If a finger is caught while a toy robot folds, the hip shaft has to slip against its drive gear. This part sits fast on the shaft and carries that gear. Datum z = 0 is the gear's face; plus z is the gear's side, in mm.

- Shaft: steel hexagon, 5 across flats, running right through. A 1.5 x 8 cross pin in it at z = -8.05, square to two of the flats, must set depth and angle.
- Gear: acetal, hub up to z = 4.2. Its face takes any counter-shape from 7 to 12 mm radius.
- Spring: 8.6 inside, 11 outside, 10 long as fitted, 45 N, 5.6 N/mm. Then a shim 8 x 14 x 0.5 and a DIN 6799 clip, size 7, 0.9 thick.
- A switch cam butts on each end, at z = -9.8 and 17.4, and must fit at one angle only.
- Carry 0.54 N·m without slipping; slip by about 0.9. At its current limit the motor turns the gear with 0.88, so a caught finger is freed only if the clutch lets go below that.
- The spring must not load the gearbox. 60,000 a year.

Slip torque sets the face. I use eight ramps, 1 mm high with 40° flanks, from 8 to 11.5 mm radius. Each ramp is as wide outside as inside, so once the gear turns on them they bear at their outer ends, 11.5 mm out. With 50° flanks, 45 N and a friction angle of 14°, dry acetal on acetal, the gear would start to climb at 45 x 0.0115 x tan 64° = 1.06 N·m. At the top the spring presses with 50.6 N, so they would let go only at 1.19.

Even with no drag on the gear, that would miss the 0.9 by a third, and the motor would stall at 0.88 with the finger still held. Flatter flanks alone don't cure it. As the gear climbs, it slides along the sleeve and along its pinion's teeth, and the tooth force presses on both: 59 N at 0.8 N·m, on a pitch radius of 14.4 mm. Dry, that drags with 2 x 59 x 0.25 = 30 N on top of the spring, so even 40° flanks would by then need 80.6 x 0.0115 x tan 54° = 1.28 N·m. The drag grows with the torque, to 71 N before they let go, at 121.9 x 0.0115 x tan 54° = 1.93.

So the flanks are at 40°, and ramps, sleeve and gear teeth are greased at assembly, with a PAO grease for plastics. At a friction angle of 6° the drag is only 10 to 11 N. The gear then starts to climb at 55 x 0.0115 x tan 46° = 0.65 N·m and they let go at 61.6 x 0.0115 x tan 46° = 0.73, above the 0.54 to be carried and below the motor's 0.88. I ask the gear's designer for eight pockets to match: 40° flanks, 3.4 mm wide at the mouth, 1.15 mm deep, from 7.85 to 11.65 mm radius.

Behind them is a flange 24 mm across. In front, an 8 mm sleeve carries gear, spring and shim, and ends in a groove for the clip, so the spring's force closes within this one moulding. The groove is the thinnest place, about 0.4 mm at the hexagon's corners, but 50 N on some 14 mm² is only 3.6 MPa.

The hexagonal bore grips the shaft over 8 mm, with 0.06 mm of interference, and is free beyond, so it can be pressed on by hand tools. A slot across the hub drops over the cross pin. Each end has a small key for its cam, the two on opposite sides. Acetal is moulded here with two slides for the groove.

CAD program (build123d, mm):

```python
"""Clutch. Fast on the hip shaft between the cams. Gear, spring, shim and clip sit on its sleeve, so the spring's force stays in it."""

import math
from build123d import *

DRAFT = math.tan(math.radians(1))
BOSS_DRAFT = math.tan(math.radians(0.6))
GRIP = 0.06  # on the diameter of a press fit; its bore is moulded to 0.03
FAR = 60  # past any skin
LEG_PIN_SLOPE = -30
HIP_SHAFT_FLATS = 5
STOP_PIN_X = -11.85  # a spring pin lies in a slot of the clutch, which sets the shaft's depth and clocks its cross holes
SPRING_PIN_D = 1.5  # nominal diameter: that of the drilled hole
OUTPUT_X = -3.8
OUTPUT_HUB = 4.2
CLUTCH_D, CLUTCH_T, CLUTCH_GRIP_L, CLUTCH_SLEEVE_D = 24, 2.8, 8, 8
DOGS, DOG_H, DOG_RING, DOG_SLOPE = 8, 1, (8, 11.5), 40  # greased, they let go at 0.73 N m; the gear's pockets have the same slope
SPRING_FITTED = 10
SHIM_T = 0.5
CLIP_GROOVE = 7
CLIP_T = 0.9
CAM_X = 13.6
CAM_KEY = (2, 2.75, 3.85, 1.2)  # width, radii and length: a key on each end of the clutch lets its cam on one way only


def polygon(points):
    """An anticlockwise outline from corners (x, y) or (x, y, radius), to be drawn at a height z with each edge set in by its inset."""
    def drawn(insets, z):
        count = len(points)
        insets = insets * count if len(insets) == 1 else insets
        ways = [(Vector(*points[(k + 1) % count][:2]) - Vector(*points[k][:2])).normalized() for k in range(count)]
        corners, radii, turns = [], [], []
        for k, point in enumerate(points):
            before, after = ways[k - 1], ways[k]
            sine = before.cross(after).Z
            corners.append(Vector(point[0], point[1], z) + (after * insets[k - 1] - before * insets[k]) / sine)
            radius = point[2] if len(point) > 2 else 0
            radii.append(radius and max(radius - math.copysign(1, sine) * min(insets[k - 1], insets[k]), radius / 8))
            turns.append(math.atan2(abs(sine), before.dot(after)) / 2)
        legs = [radius * math.tan(turn) for radius, turn in zip(radii, turns)]
        room = [0.96 * (corners[k] - corners[k - 1]).length / (legs[k] + legs[k - 1] + 1e-9) for k in range(count)]
        legs = [leg * min(1, room[k], room[(k + 1) % count]) for k, leg in enumerate(legs)]
        edges = []
        for k, corner in enumerate(corners):
            start, end = corner - ways[k - 1] * legs[k], corner + ways[k] * legs[k]
            if legs[k]:
                edges.append(Edge.make_tangent_arc(start, ways[k - 1], end))
            edges.append(Edge.make_line(end, corners[(k + 1) % count] - ways[k] * legs[(k + 1) % count]))
        return Wire(edges)
    return drawn


def oblong(x0, x1, y0, y1, radius=0):
    return polygon([(x0, y0, radius), (x1, y0, radius), (x1, y1, radius), (x0, y1, radius)])


def slab(outline, levels, wall=0.0, draft=DRAFT):
    """A drafted body through levels (z, inset or an inset for each edge); a number alone is its height. With a wall: the room inside, open at the seam."""
    levels = [(0, 0), (levels, 0)] if isinstance(levels, (int, float)) else levels
    base, top = levels[0][0], levels[-1][0]
    count = max(len(inset) if isinstance(inset, (list, tuple)) else 1 for _, inset in levels)
    rows = [(z, [v + draft * abs(z - base) for v in (inset if isinstance(inset, (list, tuple)) else [inset] * count)]) for z, inset in levels]
    if wall:
        facets = [[(a[0], a[1][k], (b[1][k] - a[1][k]) / (b[0] - a[0])) for a, b in zip(rows, rows[1:])] for k in range(count)]
        heights = [base - 1] + [z - wall * (z - base) / (top - base) for z, _ in rows[1:]]
        rows = [(z, [max(v + slope * (z - z0) + wall * math.hypot(1, slope) for z0, v, slope in edge) for edge in facets]) for z in heights]
    return Solid.make_loft([outline(insets, z) for z, insets in rows], ruled=True)


def taper(at, d, narrow, wide):
    """A drafted boss or hole: d across at the height narrow, and growing toward wide."""
    return Solid.make_cone(d / 2, d / 2 + BOSS_DRAFT * abs(wide - narrow), abs(wide - narrow), Plane((*at[:2], narrow), x_dir=(0.8, 0.6, 0), z_dir=(0, 0, wide - narrow)))


def rod(at, d, z0, z1):
    return Solid.make_cylinder(d / 2, abs(z1 - z0), Plane((*at[:2], min(z0, z1)), x_dir=(0.8, 0.6, 0)))


def prism(outline, z0, z1):
    return Solid.extrude(Face(outline([0], z0)), (0, 0, z1 - z0))


def rib(outline, tip, root=FAR / 2):
    """A drafted rib that has this outline at its tip and thickens toward the wall."""
    return slab(outline, [(tip, 0), (root, 0)], draft=-BOSS_DRAFT)


def toward(point, length, degrees):
    return point[0] + length * math.cos(math.radians(degrees)), point[1] + length * math.sin(math.radians(degrees))


def hexagon(flats, at=(0, 0)):
    return polygon([toward(at, flats / math.sqrt(3), 60 * k) for k in range(6)])


CLIP_SEAT = OUTPUT_HUB + SPRING_FITTED + SHIM_T  # from the clutch's face


def dogs(extra):
    """The clutch's ramps; under an overload the output gear rides up them against the spring."""
    inner, outer = DOG_RING
    ramp = slab(oblong(inner - extra, outer + extra, -1.7, 1.7), [(0, 0), (DOG_H + extra, [(DOG_H + extra) / math.tan(math.radians(DOG_SLOPE)), 0] * 2)], draft=0)
    return [Rot(0, 0, 360 * k / DOGS) * ramp for k in range(DOGS)]


def cam_key(start, end, more=0.0):
    wide, inner, outer, _ = CAM_KEY
    return prism(oblong(-wide / 2 - more, wide / 2 + more, inner - 10 * more, outer + more), start, end)


hub, tip = -CAM_X - OUTPUT_X, CAM_X - OUTPUT_X
with BuildPart() as clutch:
    Cylinder(CLUTCH_D / 2, CLUTCH_T, align=(Align.CENTER, Align.CENTER, Align.MAX))
    add([*dogs(0), taper((0, 0), 10, hub, -1), taper((0, 0), CLUTCH_SLEEVE_D, CLIP_SEAT, 0)])
    add([rod((0, 0), CLIP_GROOVE, CLIP_SEAT, tip), rod((0, 0), CLUTCH_SLEEVE_D, CLIP_SEAT + CLIP_T + 0.04, tip)])
    add([prism(hexagon(HIP_SHAFT_FLATS - GRIP), -CLUTCH_GRIP_L, 0), rib(hexagon(HIP_SHAFT_FLATS + 0.02), 0, tip)], mode=Mode.SUBTRACT)
    add(slab(hexagon(HIP_SHAFT_FLATS + 0.4), [(hub, 0), (-CLUTCH_GRIP_L, (0.4 + GRIP) / 2)], draft=0), mode=Mode.SUBTRACT)  # lead-in
    add(Rot(0, 0, LEG_PIN_SLOPE) * prism(oblong(-6, 6, -SPRING_PIN_D / 2 - 0.05, SPRING_PIN_D / 2 + 0.05), hub, STOP_PIN_X + SPRING_PIN_D / 2 - OUTPUT_X), mode=Mode.SUBTRACT)
    add([cam_key(tip, tip + CAM_KEY[3]), Rot(0, 0, 180) * cam_key(hub - CAM_KEY[3], hub)])

result = clutch.part
```
